This is the shell of an air tank that damps one isolator of an instrument stand. It hangs under a 75 mm wide steel rail, where each tank may take 300 mm of the rail's length, 170 mm of width and 100 mm of depth. Two closing plates, each 12 mm thick, shut its ends, and at least 1.1 L must remain between them. Working pressure is 5.5 bar, and every tank is proved at 10 bar. Some water will collect over the years and has to be let out at the bottom through an R1/8 plug. 160 shells a year.

A round tube would hold pressure better, but a flat rectangular one gives a level top to weld to the rail and uses the shallow room. I saw 150 x 60 mm tube to 250 mm. With the plates set 8 mm inside each end for a fillet weld, 210 mm of length remains, and 138 × 48 × 210 mm, less the rounded corners, is 1.38 L.

Flat walls bend, and that decides wall and steel. At 10 bar the edge of the long wall sees 1 × 138²/(2 × 6²) = 265 MPa. That is too much for S235, so the tube is S355 with a 6 mm wall.

The drain is tapped through the middle of the floor, where the wall gives the plug about six threads. It also vents the tank during welding.

The part in OpenSCAD (millimetres):

```openscad
// Tank tube. Lies along its z, with the drain in its floor.

$fn = 96;

HEAVY_WALL = 6;
FLAT_W = 150;
TANK_L = 250;
TANK_H = 60;
PORT_D = 9.73;

eps = 0.01;

module rounded_rect(w, h, r) {
    offset(r = r)
        square([w - 2 * r, h - 2 * r], center = true);
}

// Stock tube along z, about its middle.
module box_tube(w, h, wall, length) {
    linear_extrude(height = length, center = true)
        difference() {
            rounded_rect(w, h, 2 * wall);
            rounded_rect(w - 2 * wall, h - 2 * wall, wall);
        }
}

difference() {
    box_tube(FLAT_W, TANK_H, HEAVY_WALL, TANK_L);

    // Drain
    translate([0, -TANK_H / 2, 0])
        rotate([90, 0, 0])
            translate([0, 0, -2 * HEAVY_WALL])
                cylinder(d = PORT_D, h = 2 * HEAVY_WALL + eps);
}
```
